A 22 kg circuit breaker with a moulded case stands on two side plates and is lifted by them. This is the right one. Datum: x rearward from the case's front, z up from the rails, y = 0 on the case's flank, outside negative.
- Rails: M6 bolts at x 4 and 104, y -13.5.
- Earth: a 2.5 mm2 wire from the mechanism, pushed onto a 6.3 mm tab. The tab's 8 x 8 foot is welded to the plate's inner face at x 8, z 58.
- Case: M4 countersunk screws 8 inside the flank at z 14 and 218.5, into seats facing forward at x 6 and rearward at x 103.
- Hood: M6 pegs at x 31 and 79, z 268.5; its vents start at z 280.5.
- Folding grip: 60 long, centred on x 55, 4 mm pins at y -6.5, z 240.5; 220 N upward.
- Interlock kit: 4 mm holes at (8, 106.5), (50, 106.5), (14, 207.3), (50, 207.3); it reaches a shaft at (0, 156).
- Live bars, 8 thick, leave the case at x 107, z 54.5 and 143.2, 10 inside the flank. Keep 14 in air.
- 4,000 a year.

The plate must join rails, case, hood and grip, so I make it one piece of 2 mm DC01, pierced, embossed and bent in a progressive die, then painted with the place of the earth tab masked.

- Four bent tabs reach round the case, two in front and two behind, and clamp it lengthwise.
- The foot turns outward. Two embossed ribs, 1 high, stiffen the sheet above its bend.
- The grip's ears are bent out of the plate itself. The upward pull alone, 110 N an ear at 5.5 mm from mid-sheet, puts 18 MPa on its 2 x 10 section.
- A straight rear edge at x 101 would pass only 11.7 mm from the live bars. Two cut-outs take it back to x 85.7 beside the bars. The nearest steel, at the cut-outs' corners, is then 19 mm away.
- The front notch opens the way to the shaft for the interlock kit.
- The hood's pegs sit in upright slots, 8 x 6.5, which absorb height errors between case and hood.
- The top ends at 280.5, below the vents.

CAD program (CadQuery, mm):

```python
"""Right side plate."""

from math import sqrt
import cadquery as cq

sides = (-1, 1)  # front and rear along x, lower and upper along z
pole_pitch = 70
half_width = 1.5 * pole_pitch
case_depth = 107
recess_depth = 6
rear_recess_depth = 4
sheet, sheet_bend = 2, 1
plate_rear, plate_top, plate_neck, plate_middle = 101, 280.5, 9, 55
foot_x, foot_length, foot_edge = 54, 120, 128.5
foot_hole, foot_pitch = 7, (100, 237)  # for M6
tab_width, tab_z, relief = 14, (14, 218.5), 3
tab_end, tab_screw_y = 90, 97
sunk_hole, sunk_head = 6.4, 8.96  # for ISO 10642 M4 in sheet of 2
notch_z, notch_depth, plate_corner, tab_corners = (149.5, 172.5), 27, 4, (3.5, 2)  # the last: beside the front and the rear tabs
cutout_z, cutout_floor, cutout_halves, cutout_corners = (65, 153.7), 85.7, (24, 29.7), (10, 5)  # at the floor, at the mouth
bead_x, bead_z, bead_length, bead_width, bead_height = 56, (21, 31), 78, 4, 1
interlock_hole, interlock_holes = 4, ((8, 106.5), (50, 106.5), (14, 207.3), (50, 207.3))
hood_pegs, peg_slot = [(plate_middle + s * 24, 268.5) for s in sides], (8, 6.5)
grip_z = 240.5
grip_length = 60
grip_hub = 4.5
ear_width, ear_bend, ear_window = 10, 1.5, (18, 16)
ear_inner = grip_length / 2 + 0.5
ear_root = ear_inner + sheet + ear_bend
grip_pin_d = 4


def band(work, thickness, radius, start, corner, end):
    """The edge view of a strip with one square bend, along its middle line; radius is the inside one."""
    start, corner, end = (cq.Vector(*p) for p in (start, corner, end))
    a, b = (start - corner).normalized(), (end - corner).normalized()
    centre = corner + (a + b) * (thickness / 2 + radius)
    middle = (a + b) * (1 / sqrt(2))
    outer = radius + thickness

    def uv(v):
        return (v.x, v.y)

    return (
        work.moveTo(*uv(start - b * (thickness / 2)))
        .lineTo(*uv(centre - b * outer))
        .threePointArc(uv(centre - middle * outer), uv(centre - a * outer))
        .lineTo(*uv(end - a * (thickness / 2)))
        .lineTo(*uv(end + a * (thickness / 2)))
        .lineTo(*uv(centre - a * radius))
        .threePointArc(uv(centre - middle * radius), uv(centre - b * radius))
        .lineTo(*uv(start + b * (thickness / 2)))
        .close()
    )


def tab_edge(work, x, tip, z, way):
    """The root of a tab between its two reliefs, drawn upward (way 1) or downward (way -1)."""
    half, gap = tab_width / 2, tab_width / 2 + relief
    middle = (half + gap) / 2
    return (
        work.lineTo(x, z - way * gap)
        .threePointArc((x - way * relief / 2, z - way * middle), (x, z - way * half))
        .lineTo(tip, z - way * half)
        .lineTo(tip, z + way * half)
        .lineTo(x, z + way * half)
        .threePointArc((x - way * relief / 2, z + way * middle), (x, z + way * gap))
    )


rear_tab_x = case_depth - rear_recess_depth


def make_right_side_plate():
    """Its inner face lies on y = 0."""
    bend = sheet + sheet_bend
    front_tab, rear_tab = recess_depth + sheet_bend, rear_tab_x - sheet_bend
    gap = tab_width / 2 + relief
    low, high = tab_z
    notch = [(x, z, plate_corner) for x, z in ((0, notch_z[1]), (notch_depth, notch_z[1]), (notch_depth, notch_z[0]), (0, notch_z[0]))]
    flank = list(zip((cutout_floor, plate_rear), cutout_halves, cutout_corners))
    rear_edge = [(x, z + s * half, radius) for z in cutout_z for s in sides for x, half, radius in flank[::s]]

    blank = cq.Workplane("XZ").moveTo(plate_neck, bend).lineTo(plate_rear, bend)
    blank = tab_edge(blank, plate_rear, rear_tab, low, 1)
    for x, z, _ in rear_edge:
        blank = blank.lineTo(x, z)
    blank = tab_edge(blank, plate_rear, rear_tab, high, 1)
    blank = blank.lineTo(plate_rear, plate_top).lineTo(0, plate_top).lineTo(0, high + gap)
    blank = tab_edge(blank, plate_neck + 1, front_tab, high, -1).lineTo(0, high - gap)
    for x, z, _ in notch:
        blank = blank.lineTo(x, z)
    blank = tab_edge(blank.lineTo(0, low + gap), plate_neck, front_tab, low, -1)
    plate = blank.close().extrude(sheet)

    corners = [
        *rear_edge,
        *notch,
        (plate_rear, plate_top, plate_corner),
        (0, plate_top, plate_corner),
        *[(0, z, tab_corners[0]) for z in (low + gap, high - gap, high + gap)],
        *[(plate_rear, z, tab_corners[1]) for z in (low + gap, high - gap, high + gap)],
    ]
    for x, z, radius in corners:
        plate = plate.edges(cq.selectors.NearestToPointSelector((x, -sheet / 2, z))).fillet(radius)

    for s in sides:
        window = (
            cq.Workplane("XZ")
            .center(plate_middle + s * (ear_root - ear_window[0] / 2), grip_z)
            .rect(*ear_window)
            .extrude(sheet)
            .edges("|Y").edges("<X" if s > 0 else ">X")
            .fillet(plate_corner)
        )
        plate = plate.cut(window)
    plate = plate.cut(cq.Workplane("XZ").pushPoints(interlock_holes).circle(interlock_hole / 2).extrude(sheet))
    plate = plate.cut(cq.Workplane("XZ").pushPoints(hood_pegs).slot2D(*peg_slot, 90).extrude(sheet))

    # Foot
    foot_bend = band(
        cq.Workplane("YZ", origin=(plate_neck, 0, 0)), sheet, sheet_bend,
        (-sheet / 2, bend + 0.5), (-sheet / 2, sheet / 2), (-bend - 1, sheet / 2),
    ).extrude(plate_rear - plate_neck)
    foot = (
        cq.Workplane("XY", origin=(foot_x, half_width - foot_edge, 0))
        .box(foot_length, foot_edge - half_width - bend - 0.5, sheet, centered=(True, False, False))
        .edges("|Z")
        .fillet(plate_corner)
    )
    foot_holes = (
        cq.Workplane("XY")
        .pushPoints([(foot_x + s * foot_pitch[0] / 2, half_width - foot_pitch[1] / 2) for s in sides])
        .circle(foot_hole / 2)
        .extrude(sheet)
    )
    plate = plate.union(foot_bend).union(foot.cut(foot_holes))

    # Tabs round the case
    for z in tab_z:
        for root, way in ((front_tab, -1), (rear_tab, 1)):
            x = root + way * (sheet_bend + sheet / 2)
            tab = band(
                cq.Workplane("XY", origin=(0, 0, z - tab_width / 2)), sheet, sheet_bend,
                (root - way * 0.5, -sheet / 2), (x, -sheet / 2), (x, half_width - tab_end),
            ).extrude(tab_width)
            screw = cq.Plane(origin=(root + way * bend, half_width - tab_screw_y, z), xDir=(0, 1, 0), normal=(way, 0, 0))
            tab = tab.copyWorkplane(cq.Workplane(screw)).cskHole(sunk_hole, sunk_head, 90, depth=2 * sheet)
            plate = plate.union(tab)

    # Ears of the lifting grip
    pivot = (-sheet - grip_hub, grip_z)
    for s in sides:
        x = plate_middle + s * (ear_inner + sheet / 2)
        ear = band(
            cq.Workplane("XY", origin=(0, 0, grip_z - ear_width / 2)), sheet, ear_bend,
            (plate_middle + s * (ear_root + 1), -sheet / 2), (x, -sheet / 2), (x, pivot[0]),
        ).extrude(ear_width)
        side = cq.Workplane("YZ", origin=(x - sheet / 2, 0, 0))
        tip = (
            side.moveTo(pivot[0], grip_z - ear_width / 2)
            .threePointArc((pivot[0] - ear_width / 2, grip_z), (pivot[0], grip_z + ear_width / 2))
            .close()
            .extrude(sheet)
        )
        pin = (
            cq.Workplane("YZ", origin=(x - sheet / 2, 0, 0))
            .moveTo(*pivot)
            .circle((grip_pin_d + 0.3) / 2)
            .extrude(sheet)
        )
        plate = plate.union(ear.union(tip).cut(pin))

    # Two embossed ribs
    for z in bead_z:
        rib = (
            cq.Workplane("XZ")
            .center(bead_x, z)
            .slot2D(bead_length, bead_width)
            .extrude(bead_height, taper=45)
        )
        plate = plate.union(rib.translate((0, -sheet, 0))).cut(rib)
    return plate


result = make_right_side_plate()
```
